- 1,500 a year, for the cable side of a robot's wrist fork.
- Behind it a braided lead, about 6 mm thick, lies in loose turns round a 48 mm drum and opens and closes as the wrist bends ±140°. The cover must stop the turns slipping off the drum's open end.
- Datum: x along the forearm, z from its centreline, y outward from its mid-plane on this side. The drum's axis is at x = 615, z = 0, and its end at y = 99.
- The fork's face is at y = 96, and a gasket takes 0.8 mm. Outline: a belt round circles of radius 30 at (643, ±23), 56 at (561, 0) and 30 at (478, 0). The rim is 11 mm wide.
- Five M4 threads: (663, ±37), (559, ±50.5), (453.5, 0).
- Overspray and knocks from hung work; IP54. Opened to renew the lead.

The gap at the drum's end decides the depth. With the inner face at y = 102 the drum turns 3 mm clear of it, and a 6 mm lead can't pass. A 4 mm wall puts the outside at y = 106, so the cover stands only 10 mm off the fork.

A shallow dish like this draws easily from a metal mould, so it is gravity die cast in A356, with 2° of draft outside and 5° inside. The seat is faced for the gasket.

Screw heads that stand proud would catch on hung work, so each sits in a 13 mm counterbore. The head bears 4 mm above the seat, and 5.2 mm remain for its 4 mm height. The counterbores reach 12 mm in from the outline, so I make the rim 16 mm wide, wider than the fork's, to keep 4 mm of metal inside them.

The part in FreeCAD (millimetres):

```python
"""Cable cover. Outward is -y here, so the brief's y = 96 is y = -96."""

import math
import FreeCAD as App
import Part
from FreeCAD import Vector

SQUEEZED = 0.8
CLEARANCE = {3: 3.4, 4: 4.5, 5: 5.5, 6: 6.6, 8: 9, 10: 11, 16: 18}


def polar(radius, angle, centre=(0, 0)):
    return centre[0] + radius * math.cos(math.radians(angle)), centre[1] + radius * math.sin(math.radians(angle))


def inset(outline, by):
    return [(u, v, r - by) for u, v, r in outline]


def on_rim(outline, by, picks):
    """Spots this far inside an outline, each given by the number of a circle and an angle on it."""
    return [polar(outline[k][2] - by, angle, outline[k]) for k, angle in picks]


COVER_WALL = 4
CABLE_CHEEK_FACE = -96
CABLE_COVER_FACE = -106
CABLE_COVER_SEAT = CABLE_CHEEK_FACE - SQUEEZED
CABLE_CHEEK = [(643, -23, 30), (643, 23, 30), (561, 0, 56), (478, 0, 30), (561, 0, 56)]
CHEEK_RIM = 11
CABLE_COVER_SPOTS = on_rim(CABLE_CHEEK, 5.5, [(0, -35), (1, 35), (2, 92), (3, 180), (4, 268)])


def belt(outline, level):
    """The belt drawn round circles (x, z, radius), at this level along y."""
    normals = []
    for a, b in zip(outline, outline[1:] + outline[:1]):
        heading = math.atan2(b[1] - a[1], b[0] - a[0])
        normals.append(math.degrees(heading - math.acos((a[2] - b[2]) / math.dist(a[:2], b[:2]))))

    def spot(circle, angle):
        x, z = polar(circle[2], angle, circle)
        return Vector(x, level, z)

    edges = []
    for k, (a, b) in enumerate(zip(outline, outline[1:] + outline[:1])):
        come, go = normals[k - 1], normals[k]
        turn = (go - come) % 360
        edges.append(Part.Arc(*(spot(a, come + turn * t) for t in (0, 0.5, 1))).toShape())
        edges.append(Part.LineSegment(spot(a, go), spot(b, go)).toShape())
    return Part.Wire(edges)


def prism(outline, start, end, draft, edge):
    """An outline drawn out along y; it narrows by the draft, and its far edge is rounded."""
    narrowing = abs(end - start) * math.tan(math.radians(draft))
    solid = Part.makeLoft([belt(outline, start), belt(inset(outline, narrowing), end)], True, True)
    far = [e for e in solid.Edges if all(abs(v.Y - end) < 1e-4 for v in e.Vertexes)]
    return solid.makeFillet(edge, far)


def screw_hole(x, z, size, grip, sunk, across):
    """A clearance hole with a counterbore above the face that bears the screw head."""
    head = CABLE_CHEEK_FACE - grip
    hole = Part.makeCylinder(CLEARANCE[size] / 2, grip + sunk, Vector(x, CABLE_CHEEK_FACE, z), Vector(0, -1, 0))
    counterbore = Part.makeCylinder(across / 2, sunk, Vector(x, head, z), Vector(0, -1, 0))
    return hole.fuse(counterbore)


blank = prism(CABLE_CHEEK, CABLE_COVER_SEAT, CABLE_COVER_FACE, 2, 4)
pocket = prism(inset(CABLE_CHEEK, CHEEK_RIM + 5), CABLE_COVER_SEAT, CABLE_COVER_FACE + COVER_WALL, 5, 3)

part = blank.cut(pocket)
for x, z in CABLE_COVER_SPOTS:
    part = part.cut(screw_hole(x, z, 4, 4 + SQUEEZED, 6, 13))

result = part
Part.show(result)
```
